This part is the bearing housing of a drive wheel's swing arm. The arm rocks 8.4° each way on a 12 mm pin between two cheeks 57 mm apart.

Measure from the inner cheek. The arm is a steel plate lying from 24 to 30.35 mm, with a 26.3 mm hole for this part. A bronze bush presses into each end: 18 mm s7 outside, 9 mm long, under a collar 24 mm in diameter and 3 mm thick. The collars run against the cheeks, and total end play should be 0.8 mm.

Spring and wheel act on opposite sides of the plate. They tilt the arm with up to 40 N m, on top of 400 N across the pin. The two bores must line up after the part is fixed in the arm. Dusty indoor floor; 1,000 a year.

Tilting is the main load, so the bushes should stand as far apart as the cheeks allow. 57 mm less two collars and the end play leaves a sleeve 50.2 mm long. The bush centres are then 41 mm apart and take 40 / 0.041 = about 970 N each from the tilt.

The sleeve is turned from S235 bar, which welds to the arm. The outside is 26 mm from the inner end to the plate's outer face and 28 mm beyond. The shoulder meets the plate's outer face and sets the sleeve endwise before welding, with no gauge.

The 18 mm bore runs straight through, so both bush seats are made in one pass. It is reamed after welding, because the heat would spoil a finished fit. The wall is at least 4 mm. Small chamfers at the inner end lead the sleeve into the plate and one bush into the bore. The bore's outer end has the same 0.5 mm chamfer, because a sharp edge there can shave the other bush as that is pressed in.

The part in build123d (millimetres):

```python
"""Pivot sleeve. z = 0 is its inner end, 3.4 mm from the inner cheek; the sleeve runs outward along -z."""

from build123d import *

HEAVY = 6.35
GEARBOX_Y = (104, 192)
ARM_Y = GEARBOX_Y[1]
CLEVIS_Y = (168, 225)
BUSH_D, BUSH_FLANGE, SLEEVE_D, SLEEVE_STEP_D = 18, 3, 28, 26
SLEEVE_Y = (CLEVIS_Y[0] + BUSH_FLANGE + 0.4, CLEVIS_Y[1] - BUSH_FLANGE - 0.4)


def half_section(points):
    """Radius and height of a round piece, to be revolved about z."""
    with BuildSketch(Plane.XZ) as section:
        Polygon(*points, align=None)
    return section.sketch


def sleeve_profile():
    length, step, r, big = SLEEVE_Y[1] - SLEEVE_Y[0], ARM_Y + HEAVY - SLEEVE_Y[0], SLEEVE_STEP_D / 2, SLEEVE_D / 2
    return [(r - 0.5, 0), (r, -0.5), (r, -step), (big, -step), (big, -length)], [(BUSH_D / 2 + 0.5, 0), (BUSH_D / 2, -0.5), (BUSH_D / 2, 0.5 - length), (BUSH_D / 2 + 0.5, -length)]


outside, inside = sleeve_profile()
with BuildPart() as sleeve:
    revolve(half_section(outside + inside[::-1]))

result = sleeve.part
```
